On a small servo motor that rotates a robot's forearm, this wheel drives a toothed belt, HTD 5M and 9 mm wide, to a 48-tooth wheel at a reduction of 1.6. The motor shaft is 14 mm thick with a 5 mm key and ends 30 mm from the motor's mounting face, while the belt's middle must run 31 mm from that face. The other wheel keeps the belt from wandering toward the motor. Assembly is from the shaft's free end, after the belt is in place. The motor gives 1.9 N·m at its peak and turns at up to 5,600 rpm. Build 24 a year.

The belt's middle runs 1 mm beyond the end of the shaft, so the teeth alone would have little to sit on. The pulley therefore reaches back toward the motor with a hub 26 mm across and 10 mm long. Altogether 14 mm of shaft is inside, with the key and an M4 set screw in the hub.

Thirty teeth give the 1.6 reduction and 46.6 mm over the tips. The face is 10 mm wide for the 9 mm belt. The one flange, 52 mm across and 3 mm thick, is on the outer side, because the other wheel guards the inner.

The pulley is turned from 6061-T6 bar, flange included, and its grooves are milled. At 1.9 N·m the key sees about 270 N, which aluminium carries easily over this length.

CAD program (CadQuery, mm):

```python
"""J4 motor pulley. z = 0 is the outer face of its flange, and z rises toward the motor, whose mounting face is at z = 39."""

import math
import cadquery as cq

BELT_PITCH = 5
CORD_OFFSET = 0.57
GROOVE = (3.2, 2.1)
PULLEY_FACE = 10

teeth = 30
flange, flange_length = 52, 3
hub, hub_length = 26, 10
bore = 14
keyway = (5, 9.3)
screw_size, screw_at = 4, 17
edge = 0.3

tip = round(teeth * BELT_PITCH / math.pi - 2 * CORD_OFFSET, 2) / 2
top = flange_length + PULLEY_FACE
length = top + hub_length

# (radius, z) along the outside, then back down the bore
profile = [
    (flange / 2 - edge, 0),
    (flange / 2, edge),
    (flange / 2, flange_length - edge),
    (flange / 2 - edge, flange_length),
    (tip, flange_length),
    (tip, top - edge),
    (tip - edge, top),
    (hub / 2, top),
    (hub / 2, length - edge),
    (hub / 2 - edge, length),
    (bore / 2 + edge, length),
    (bore / 2, length - edge),
    (bore / 2, edge),
    (bore / 2 + edge, 0),
]
blank = cq.Workplane("XZ").polyline(profile).close().revolve(360, (0, 0), (0, 1))

grooves = (
    cq.Workplane("XY", origin=(0, 0, flange_length))
    .polarArray(tip - GROOVE[1] + 4, 0, 360, teeth)
    .slot2D(8, GROOVE[0])
    .extrude(PULLEY_FACE)
)

key_slot = cq.Workplane("XY").box(keyway[1], keyway[0], length, centered=(False, True, False))

# The set screw's hole runs from the bore out through the +Y side of the hub
set_screw = (
    cq.Workplane("XZ", origin=(0, 0, screw_at))
    .circle(screw_size / 2)
    .extrude(-(hub / 2 + 2))
)

result = blank.cut(grooves).cut(key_slot).cut(set_screw)
```
